When a dispensing robot is switched on, its vertical slide must find its top position. A slotted optical sensor is fixed to the frame; this part rides on the slide and interrupts its beam. 400 a year.

Datum, with the slide at the top of its stroke: y forward from the frame's rear face, z up from the bench.

- The slide's side: flat, y 38 to 50, with M3 threads at y 44, z 502 and 526.
- Sensor: its slot is 5 wide, open toward the front, from y 17 to 26. The slot's middle lies 0.5 outside the slide's side, and the beam at z 593.
- The beam must break a few millimetres before the top.
- The slide travels 102 down and 2 up from here. A floor plate's top lies at z 390.
- It carries nothing but itself.

The slot's middle is half a millimetre off the slide's side, so a flat 1 mm sheet screwed to that side runs exactly in the middle, with 2 mm free on each side. No bend is needed, and the laser cuts the whole part. Galvanised steel is opaque and needs no coat.

The shape follows from where things are. A 10 mm wide foot covers the two screws. From it an arm slants back and up to a vane, whose rear edge at y 20 stays 3 mm off the slot's bottom. The vane's tip is at z 596, so it breaks the beam 3 mm before the top of the stroke.

The foot ends at z 497. At the lowest point that is 395, still 5 mm above the floor plate. Corners have R1, because hands work near it when the cover is off.

The part in build123d (millimetres):

```python
"""Z flag, drawn lying flat: x is the brief's y (forward), y is its z (up), and z runs through the sheet toward the slide."""

from collections import namedtuple
from build123d import *

CLEAR = {2.5: 2.9, 3: 3.4, 4: 4.5, 5: 5.5, 6: 6.6, 8: 9}


def grid(xs, ys, z=0):
    return [(x, y, z) for x in xs for y in ys]


def level(points, z):
    return [(x, y, z) for x, y, *_ in points]


Guide = namedtuple("Guide", "length rail_w rail_h waist pitch holes screw head sink h gap w long steel bolts deep")
STANDARD = Guide(200, 15, 15, 11, 60, 4, 4, 7.5, 5.3, 28, 4.3, 34, 61.4, 39.4, 26, 5)  # ball rail 15, ISO 12090
FLAG_T = 1
Z_SEAT = 10
Z_BLOCK_Z = 526
Z_SLIDE_T = 12
Z_SLIDE_Y = Z_SEAT + STANDARD.h
Z_SLIDE_MID = Z_SLIDE_Y + Z_SLIDE_T / 2
Z_FLAG_FIXINGS = (Z_BLOCK_Z - 24, Z_BLOCK_Z)
Z_FLAG_OUTLINE = [(39, 497), (49, 497), (49, 570), (32, 596), (20, 596), (20, 580), (39, 552)]
CUT = Mode.SUBTRACT


def spots(d, at, mode=CUT):
    with Locations(*level(at, 0)):
        Circle(d / 2, mode=mode)


def outline(corners):
    """A sketch through corners (x, y), or (x, y, radius) where they are rounded."""
    points = [c[:2] for c in corners]
    anticlockwise = sum(a[0] * b[1] - a[1] * b[0] for a, b in zip(points, points[1:] + points[:1])) > 0
    with BuildSketch() as sketch:
        Polygon(*(points if anticlockwise else points[::-1]), align=None)
        for x, y, r in (c for c in corners if len(c) > 2 and c[2]):
            fillet(sketch.vertices().sort_by_distance((x, y, 0))[0], r)
    return sketch.sketch


with BuildPart() as flag:
    with BuildSketch():
        add(outline([(*corner, 1) for corner in Z_FLAG_OUTLINE]))
        spots(CLEAR[3], grid((Z_SLIDE_MID,), Z_FLAG_FIXINGS))
    extrude(amount=FLAG_T)

result = flag.part
```
